A rubber skirt hangs behind a mulching drum and catches what the teeth throw back. It must be held evenly against the tube it hangs from.

- Skirt: 10 mm belting. It reaches 24 mm above the tube's middle line, and the tube is 80 high with an 8 mm wall.
- Two upright plates divide the tube into a middle bay of 578 and two outer bays of 549. One design should fit all three.
- In each bay the tube has four M8 threads on its middle line, 160 apart. Bolts 25 long are to fill the wall's thread.
- Stumps fold the skirt and pull at it; wet chips lie on it.
- Three a machine, so 120 a year.

Bolt heads alone would pull through rubber when a stump folds the skirt. A flat bar spreads their force, 520 mm long, 40 mm high and 6 mm thick. It is laser cut from S235 and zinc plated, since wet chips would soon lift paint round the bolts.

The shorter bay sets the length. 520 mm fits into 549 mm with 29 mm to share between the ends, so the same strip serves every bay. The outer bolts lie 20 mm from its ends, and no long end is left to bend away.

At 40 mm high it stays 4 mm below the skirt's upper edge and so bears on rubber throughout. Of the 25 mm bolt, strip and skirt use 16 mm and 9 mm remain, enough for the 8 mm wall. The corners are rounded to 5 mm.

The model, in CadQuery:

```python
"""Skirt strip."""

import cadquery as cq

CLEAR = {3: 3.4, 5: 5.5, 6: 6.6, 8: 9, 10: 11, 12: 13.5, 16: 17.5, 20: 22}
SKIRT_STRIP = (520, 40, 6)
STRIP_BOLTS = (-240, -80, 80, 240)


def make_skirt_strip():
    long, high, t = SKIRT_STRIP
    strip = cq.Workplane("YZ").rect(long, high).extrude(t).edges("|X").fillet(5)
    holes = (
        cq.Workplane("YZ")
        .pushPoints([(y, 0) for y in STRIP_BOLTS])
        .circle(CLEAR[8] / 2)
        .extrude(t)
    )
    return strip.cut(holes)


result = make_skirt_strip()
```
